- The rod of a transfer arm: it carries a tool into an ultra-high-vacuum chamber, pushing with 60 N or turning with 1 Nm.
- Datum: the tip.
- Tools have a 3 mm round spigot, up to 9 long, held by an M2 set screw from the side.
- A plastic guide with an 8.0 bore, 4.5 long, runs on the rod between 28.8 and 142.6 from the tip.
- At the rear a driver pushes and turns the rod. Its spigot is 4.98 across and 9 long, with a 2 mm cross hole 4.5 from the rod's rear face, for a spring pin 7.5 long. That face lies 153.35 from the tip and also holds a loose bearing with a 6 mm bore.
- Runs dry at down to 1e-11 mbar and is baked at 200 °C. No closed pockets of gas.
- 300 a year.

The guide sweeps most of the rod, so the outside is one plain diameter: 316L, turned at both ends and ground centreless to 7.9 mm. That leaves 0.1 mm of play in the guide.

The tip has a 3 mm socket 10 mm deep, with an M2 cross thread 7 mm from the end. A flat 16 mm long, 3.2 mm from the axis, stops well short of the guide. A 9 mm spigot covers the cross thread and would shut gas into the last 1 mm, so a 1 mm hole runs from the flat into this socket, 9.4 mm from the tip. There 0.9 mm of its width lies beyond the spigot, and it stays 0.1 mm clear of the socket's floor.

At the rear a 5 mm socket takes the driver's spigot. It is 11 mm deep, so 2 mm stays free behind the spigot, and a 1 mm hole vents that space. The hole's edge lies 143.35 mm from the tip, just beyond the guide's reach.

The pin hole goes right through, and both pin ends lie under the surface. Round the socket the wall is 1.45 mm. There 1 Nm gives 1000 x 3.95 / 321 = 12 MPa in shear, before the pin hole's local rise.

The part in OpenSCAD (millimetres):

```openscad
// Shaft.

$fn = 96;

M2 = 2;
SLEEVE_AT = 127;
RING_T = 6;
RING_RECESS = 0.5;
RING_WEB = RING_T - RING_RECESS;
MAGNETS_AT = SLEEVE_AT + RING_WEB;
COLLAR_L = 2;
SPIGOT_D = 5;
SPIGOT_L = 9;
END_PLAY = 0.15;
RIDER_L = 5;
NECK_L = RIDER_L + END_PLAY;
SHOULDER = -COLLAR_L - NECK_L;
PIN_D = 2;
PIN_AT = 4.5;
SHAFT_D = 8;
REACH = 28;
SHAFT_EDGE = 0.5;
FLAT_L = 16;
FLAT_AT = 3.2;
TOOL_HOLE = 3;
SET_SCREW_AT = 7;
SHAFT_PLAY = 0.1;
TOOL_DEPTH = 10;
TOOL_VENT_AT = 9.4;  // opens behind a 9 mm spigot
SOCKET_L = 11;
VENT_D = 1;
SHAFT_L = REACH + MAGNETS_AT + SHOULDER;
VENT_AT = SHAFT_L - SPIGOT_L - VENT_D / 2;
eps = 0.01;

// A rod along z with both rims chamfered.
module chamfered_rod(d, l, edge) {
    r = d / 2;
    rotate_extrude()
        polygon([
            [0, 0], [r - edge, 0], [r, edge],
            [r, l - edge], [r - edge, l], [0, l]
        ]);
}

module shaft() {
    difference() {
        chamfered_rod(SHAFT_D - SHAFT_PLAY, SHAFT_L, SHAFT_EDGE);

        // 3 H7 for a tool's spigot
        translate([0, 0, -eps])
            cylinder(d = TOOL_HOLE, h = TOOL_DEPTH + eps);

        translate([0, 0, SHAFT_L - SOCKET_L])
            cylinder(d = SPIGOT_D, h = SOCKET_L + eps);

        translate([FLAT_AT, -SHAFT_D / 2, -eps])
            cube([SHAFT_D, SHAFT_D, FLAT_L + eps]);

        // for the tool's set screw
        translate([0, 0, SET_SCREW_AT])
            rotate([-90, 0, 0])
                cylinder(d = M2, h = SHAFT_D / 2);

        // vents for both sockets
        for (vent_at = [TOOL_VENT_AT, VENT_AT])
            translate([0, 0, vent_at])
                rotate([0, 90, 0])
                    cylinder(d = VENT_D, h = SHAFT_D / 2);

        translate([0, 0, SHAFT_L - PIN_AT])
            rotate([0, 90, 0])
                cylinder(d = PIN_D, h = SHAFT_D + 2 * eps, center = true);
    }
}

shaft();
```
